A lift arm is a welded box, 56 mm wide outside. This part is one of its two side walls; 6 mm plates join them above and below. Measure from the rear pivot.
- Front pivot 1,230 mm ahead and 69 mm further out. Both pivots are tubes of 60 mm diameter, welded in.
- The lift cylinder's lugs are welded under the arm from 455 to 638 mm; its pin is at 590.
- With the cylinder at its relief pressure the front pivot carries 8.6 kN.
- A second arm, 84 mm deep, runs parallel with its pivots 260 mm higher. Both rise to 62° above level and must not touch.
- 160 side walls a year.

The arm bends most at the cylinder's pin: 8.6 kN × 0.64 m = 5.5 kN m. At 62° the two arms' axes close up to 260 × cos 62° = 122 mm. The upper arm takes 42 of that, so this one may reach almost 80 mm above its axis. I make it 100 mm deep, which leaves 30 mm between the arms.

With 6 mm walls the box has a section modulus of about 43,000 mm³, and 5.5 kN m gives 127 MPa. S355 leaves a good margin for welds and shocks.

The 69 mm offset comes from two bends of about 24°, at 640 and 795 mm. The first lies at the front end of the lugs, so they sit under the straight part of the arm. Bending the plate avoids a welded joint in mid-span.

Both ends are round about the pivots. The holes are 60.3 mm, which lets the tubes slip in and leaves 20 mm of plate above and below them.

The part in build123d (millimetres):

```python
"""Lower link side."""

from math import radians, tan
from build123d import *

Y = Vector(0, 1, 0)
WELD_FIT = 0.3
TOWER_IN = 396
TOWER_OUT = 492
TOWER_Y = (TOWER_IN + TOWER_OUT) / 2
LINK_L = 1230
LINK_T = 6
LOWER_H = 100
CRANK_X = (640, 795)
BOSS_D = 60
YOKE_IN = 470
YOKE_OUT = 556
YOKE_Y = (YOKE_IN + YOKE_OUT) / 2
CRANK = YOKE_Y - TOWER_Y


def holes(d, *centres):
    """Round holes in the open sketch."""
    with Locations(*centres):
        Circle(d / 2, mode=Mode.SUBTRACT)


def folded(t, r, inward, *facets):
    """Folded sheet from the facets of one skin; the metal lies inward of the first.

    Each further facet is a flange, bent with inner radius r from the first facet that shares an edge with it.
    Other shared edges stay open as corner seams."""
    facets = [[Vector(p) for p in facet] for facet in facets]
    edges = [list(zip(f, f[1:] + f[:1])) for f in facets]
    normals = [Face(Wire.make_polygon(f)).normal_at() for f in facets]
    into = lambda i, k: normals[i].cross(edges[i][k][1] - edges[i][k][0]).normalized()
    metal = [normals[0] if normals[0].dot(Vector(inward)) > 0 else -normals[0]]
    setback, bends = [[0] * len(f) for f in facets], []
    for j in range(1, len(facets)):
        shared = [(i, k, m) for i in range(j) for k, (a, b) in enumerate(edges[i]) for m, (c, d) in enumerate(edges[j])
                  if min((a - c).length + (b - d).length, (a - d).length + (b - c).length) < 0.01]
        for n, (i, k, m) in enumerate(shared):
            half = tan(radians((-into(i, k)).get_angle(into(j, m))) / 2)
            outside = into(j, m).dot(metal[i]) > 0
            setback[i][k] = setback[j][m] = (t * half + 0.1) if n else (r + t * outside) * half
            if n == 0:
                metal.append(into(j, m).cross(metal[i].cross(-into(i, k))))
                bends.append((i, k, j, m, outside))
    flats = []
    for i, facet in enumerate(facets):
        flats.append([])
        for k, point in enumerate(facet):
            u, v, su, sv = into(i, k - 1), into(i, k), setback[i][k - 1], setback[i][k]
            c = u.dot(v)
            flats[i].append(point + (u * (su - sv * c) + v * (sv - su * c)) / (1 - c * c) if su or sv else point)
    solids = [Solid.extrude(Face(Wire.make_polygon(flat)), way * t) for flat, way in zip(flats, metal)]
    folds = {(i, k) for bend in bends for i, k in (bend[:2], bend[2:4])}
    for i, k, j, m, outside in bends:
        start, along = flats[i][k], (edges[i][k][1] - edges[i][k][0]).normalized()
        spans = []
        for f, e in ((i, k), (j, m)):
            a, b = flats[f][e], flats[f][(e + 1) % len(flats[f])]
            relief = [(b - a).normalized() * t * ((f, (e + step) % len(flats[f])) in folds) for step in (-1, 1)]
            spans.append(sorted((p - start).dot(along) for p in (a + relief[0], b - relief[1])))
        low, high = max(s[0] for s in spans), min(s[1] for s in spans)
        a, b = start + along * low, start + along * high
        section = Face(Wire.make_polygon([a, b, b + metal[i] * t, a + metal[i] * t]))
        hinge = Axis(a + metal[i] * (r + t if outside else -r), (-into(i, k)).cross(into(j, m)))
        solids.append(Solid.revolve(section, (-into(i, k)).get_angle(into(j, m)), hinge))
    add(solids[0].fuse(*solids[1:]).clean())


h = LOWER_H

(a, b), r = CRANK_X, h / 2
with BuildPart() as side:
    folded(LINK_T, 14, Y, *[[(x0, y0, -r), (x1, y1, -r), (x1, y1, r), (x0, y0, r)]
                           for x0, y0, x1, y1 in ((-r, 0, a, 0), (a, 0, b, CRANK), (b, CRANK, LINK_L + r, CRANK))])
    with BuildSketch(Plane.XZ):
        with Locations((LINK_L / 2, 0)):
            SlotCenterToCenter(LINK_L, h)
        holes(BOSS_D + WELD_FIT, (0, 0), (LINK_L, 0))
    extrude(amount=2 * CRANK, both=True, mode=Mode.INTERSECT)

result = side.part
```
